Under a wafer robot hangs a mast, and its lower end needs a piece that carries the lift's ball screw, its motor and the lower end stop. In plan from the robot's axis (x right, y rearward), the mast's end face spans x ±74 and y 98 to 124, with M6 threads at x −60, 0 and 60 on y 111; on the level of that face stand the screw's bearing at (85, 0), with four M4 screws on a 44 circle and a lock nut 23 across corners reaching 10 down, the motor's slotted plate at (85, −100), with M6 screws 45 to either side in x, and a rubber buffer with an M6 stud at (0, 62). The belt pulleys, 55 across, have hubs with set screws from 11 below that level, the motor enters from above with its pulley fitted, the screw thrusts with up to 2,150 N, and 30 are needed yearly in dry clean-room air.

Everything here stands on one level, so a flat plate does the job, milled from aluminium 7075-T6 and anodised. The pulleys set its thickness: their hubs start 11 below the mast's end, so a plate of 10 keeps the hubs' set screws in reach and just swallows the bearing's lock nut.

The thrust bends it most at the mast's screws: 2,150 N x 111 mm = 239 N m. Over the mast's width less three holes, 121, the section is 121 x 10² / 6 = 2,017 mm³ and the mean stress 118 MPa, against the alloy's yield of some 460 MPa. But the ball screw stands at x 85, beyond the mast's edge at 74, so the right half takes most of the load. If it takes all, 74 less one and a half holes leaves 60.5, or 1,008 mm³, and the stress is 237 MPa: about half the yield. The commoner 6061 yields at some 240 MPa and would have next to no margin.

The mast's screws must be larger than M6. A downward thrust tips the foot about the mast's rear edge, 13 behind the screws, and pulls them with 2,150 N x 124 / 13 = 20.5 kN. The right one, nearest the thrust, may take over half of that, and an M6 of A2-70 yields at 9 kN. So the foot's plain holes are 9, for screws M8 x 25 of class 8.8, any one of which bears 23 kN. The mast's designer is asked to make its three threads M8 instead of M6, 20 deep, in the same places.

A hole of 26 clears the lock nut. The opening under the motor is 58, so that the motor drops in with its 55 pulley already on. Bearing, motor plate and buffer screw into threads through the full 10, while the mast's screws come from below through plain holes. The outline is 224 x 264, with one front corner cut off at a slant where nothing is mounted.

The part in CadQuery (millimetres):

```python
"""Lift foot, of aluminium 7075-T6."""

import cadquery as cq

MAST_Y = 100
SMALL_CENTRES = 100
THICK = 10
SUPPORT_X = 85

result = (
    cq.Workplane("XY")
    .polyline([(-80, MAST_Y + 24), (-80, 40), (30, -140), (144, -140), (144, MAST_Y + 24)])
    .close()
    .extrude(-THICK)
    .edges("|Z and (>Y or <X)")
    .fillet(5)
    .edges("|Z and <Y")
    .fillet(8)
    # Clears the lock nut of the screw's bearing
    .pushPoints([(SUPPORT_X, 0)])
    .hole(26)
    # The opening for a motor's pulley, and the tapped holes for its plate
    .pushPoints([(SUPPORT_X, -SMALL_CENTRES)])
    .hole(58)
    .pushPoints([(SUPPORT_X - 45, -SMALL_CENTRES), (SUPPORT_X + 45, -SMALL_CENTRES)])
    .hole(6)
    # Lift buffer
    .pushPoints([(0, 62)])
    .hole(6)
    # Clearance holes for the mast foot screws, M8 of class 8.8
    .pushPoints([(x, MAST_Y + 11) for x in (-60, 0, 60)])
    .hole(9)
    # Tapped holes for the lift support screws
    .center(SUPPORT_X, 0)
    .polarArray(44 / 2, 45, 360, 4)
    .hole(4)
)
```
